- Sits between the fixed mounting plate and the shoulder reducer of a ceiling robot. It holds the upper bearing and seal of the reducer's hollow input shaft.
- Datum: the reducer's upper face, z = 0, on the shoulder axis.
- Reducer: 110 mm outside. Twelve M4 screws on a 102 mm circle, the first at 15 degrees, come down through the plate into it.
- Plate: underside at z = 6, with a 60 mm bore, 15 deep, on the same axis.
- Shaft: 40 mm journal, up to 5,590 rpm. Its 40 x 52 x 7 bearing starts at z = 0 and is already pressed onto the shaft. A 40 x 52 x 5 lip seal goes above it.
- Grease must not escape between the reducer's face and this part.
- The reducer's reaction, 137 N m at peak, passes through to the plate.
- Dry hall, 5 to 40 °C. 200 a year.

Everything here shares one axis, so I turn it from 6061-T6 and then drill it on the mill.

A 6 mm flange, 114 across, fills the space between reducer and plate. A lip 2 mm deep fits round the reducer's 110 mm edge, and a 59.9 mm hub enters the plate's bore.

The bearing seat is 52.03 mm. The outer ring slides in on retaining compound, so no pressing force passes through the balls. A 1 mm web with a 48 mm bore separates it from the seal's seat, and brings the height above the reducer's face to 7 + 1 + 5 = 13 mm.

A face groove from 87.5 to 91.5 mm diameter, 1.2 deep, takes an 88 x 1.5 O-ring with 0.3 mm of squeeze. It leaves 3 mm of land inside the twelve 4.5 mm screw holes.

The model, in build123d:

```python
"""J1 input housing."""

import math
from collections import namedtuple
from build123d import *

BEAM_H, BEAM_WALL = 63, 7
ARM2_Z, ARM1_Z, PLATE_Z = 95, 358, 499
PLATE_T = 15
ARM2_TOP = ARM2_Z + BEAM_H
ARM1_FLOOR = ARM1_Z + BEAM_WALL
BASE_FLOOR = PLATE_Z + PLATE_T
LEAD_IN = 0.5
PILOT_PLAY = 0.1
GLUE_PLAY = 0.03
PITCH = {2.5: 0.45, 3: 0.5, 4: 0.7, 5: 0.8}
CLEAR = {2.5: 2.9, 3: 3.4, 4: 4.5, 5: 5.5}
Holes = namedtuple("Holes", "name at d z depth kind", defaults=("plain",))  # depth runs up from z if positive; kind: plain, flat, ream, tap, blind ream or blind tap


def ring(pcd, count, start=0, x=0):
    turns = [math.radians(start + 360 * k / count) for k in range(count)]
    return [(x + pcd / 2 * math.cos(t), pcd / 2 * math.sin(t)) for t in turns]


INPUT_RECESS = 2
POST_H = 22
MOTOR_PLATE = (62, 82, 6)
MOTOR_PLATE_T = MOTOR_PLATE[2]
MOTOR_LIFT = POST_H + MOTOR_PLATE_T
TEETH_DROPS = (24.5, 24.5, 29.5)  # from the flange of the J1, J2 and J3 motors to the lower end of their pulleys' teeth
J1_MOTOR_Z = BASE_FLOOR + MOTOR_LIFT
J2_MOTOR_Z = ARM1_FLOOR + MOTOR_LIFT
J3_MOTOR_Z = ARM2_TOP + MOTOR_PLATE_T
J1_TEETH_Z, J2_TEETH_Z, J3_TEETH_Z = (z - drop for z, drop in zip((J1_MOTOR_Z, J2_MOTOR_Z, J3_MOTOR_Z), TEETH_DROPS))
Reducer = namedtuple("Reducer", "d ring_h split out_d height gear_d bore pcd out_pcd screw ratio top journal seat hub inputs input_screw")
J1_FACE = 493
SIZE25 = Reducer(110, 24, 89, 85, 35, 62, 29, 102, 77, 4, 80, J1_TEETH_Z + INPUT_RECESS - J1_FACE, 40, 52, 60, ring(35, 4, 45), 3)  # its input runs in bearings 6808
BOLTS = 12
LIP = 2
BEARING_W = 7
SEAL_W = 5
WEB = 1
WEB_STEP = 2
STACK = BEARING_W + WEB + SEAL_W
INPUT_FLANGE_T = 6
J1_INPUT_D = 114
ORINGS = {"J1 housing": (88, 1.5), "J2 housing": (72, 1.5), "neck": (65, 1.5), "spacer": (54, 1)}  # bore and cord
SQUEEZE, GROOVE_W = 0.8, {1.5: 2, 1: 1.5}
BOTTOM, TOP = (Align.CENTER, Align.CENTER, Align.MIN), (Align.CENTER, Align.CENTER, Align.MAX)


def chamfered(points):
    """A half section of (radius, height) corners; a third number breaks that corner."""
    out = []
    for k, (r, z, *size) in enumerate(points):
        if not size:
            out.append((r, z))
            continue
        for other in (points[k - 1], points[(k + 1) % len(points)]):
            run = math.hypot(other[0] - r, other[1] - z)
            out.append((r + (other[0] - r) * size[0] / run, z + (other[1] - z) * size[0] / run))
    return out


def half_section(points):
    with BuildSketch(Plane.XZ) as section:
        with BuildLine():
            Polyline(*chamfered(points), close=True)
        make_face()
    return section.sketch


def tube_section(bore, outside, z0, z1):
    return half_section([(bore / 2, z0), (outside / 2, z0), (outside / 2, z1), (bore / 2, z1)])


def cut_holes(*groups):
    """Threads are plain at their major diameter; a blind one is drilled three pitches further."""
    for group in groups:
        steps = [(group.d, abs(group.depth))]
        if group.kind == "blind tap":
            steps.append((group.d - PITCH[group.d], abs(group.depth) + 3 * PITCH[group.d]))
        if group.kind == "blind ream":
            steps.append((round(group.d - 0.2, 1), abs(group.depth) + 0.6))
        with Locations(*[(x, y, group.z) for x, y in group.at]):
            for d, depth in steps:
                Cylinder(d / 2, depth, align=BOTTOM if group.depth > 0 else TOP, mode=Mode.SUBTRACT)


def oring_groove(name):
    """Inner radius, outer radius and depth of a face groove."""
    bore, cord = ORINGS[name]
    middle = (bore + cord) / 2
    return middle - GROOVE_W[cord] / 2, middle + GROOVE_W[cord] / 2, SQUEEZE * cord


def seat_r(size):
    """An input bearing's outer ring slides in on retaining compound, so that no pressing force passes through its balls."""
    return (size.seat + GLUE_PLAY) / 2


def input_housing_section(size, outside):
    """z = 0 bears on the flexspline's brim; a lip centres it, and the hub holds the bearing and the seal."""
    hub, seat, web, c = (size.hub - PILOT_PLAY) / 2, seat_r(size), size.seat / 2 - WEB_STEP, LEAD_IN
    return [
        (seat, 0, c), (size.d / 2, 0), (size.d / 2, -LIP, 0.3), (outside / 2, -LIP, 0.3), (outside / 2, INPUT_FLANGE_T, 0.3), (hub, INPUT_FLANGE_T), (hub, STACK, c),
        (seat, STACK, c), (seat, BEARING_W + WEB), (web, BEARING_W + WEB), (web, BEARING_W), (seat, BEARING_W),
    ]


def input_housing_holes(size):
    return Holes("reducer screws", ring(size.pcd, BOLTS, 15), CLEAR[size.screw], 0, INPUT_FLANGE_T)


size = SIZE25
outside = J1_INPUT_D
oring = "J1 housing"

inner, outer, depth = oring_groove(oring)
with BuildPart() as housing:
    revolve(half_section(input_housing_section(size, outside)), Axis.Z)
    revolve(tube_section(2 * inner, 2 * outer, 0, depth), Axis.Z, mode=Mode.SUBTRACT)
    cut_holes(input_housing_holes(size))

result = housing.part
```
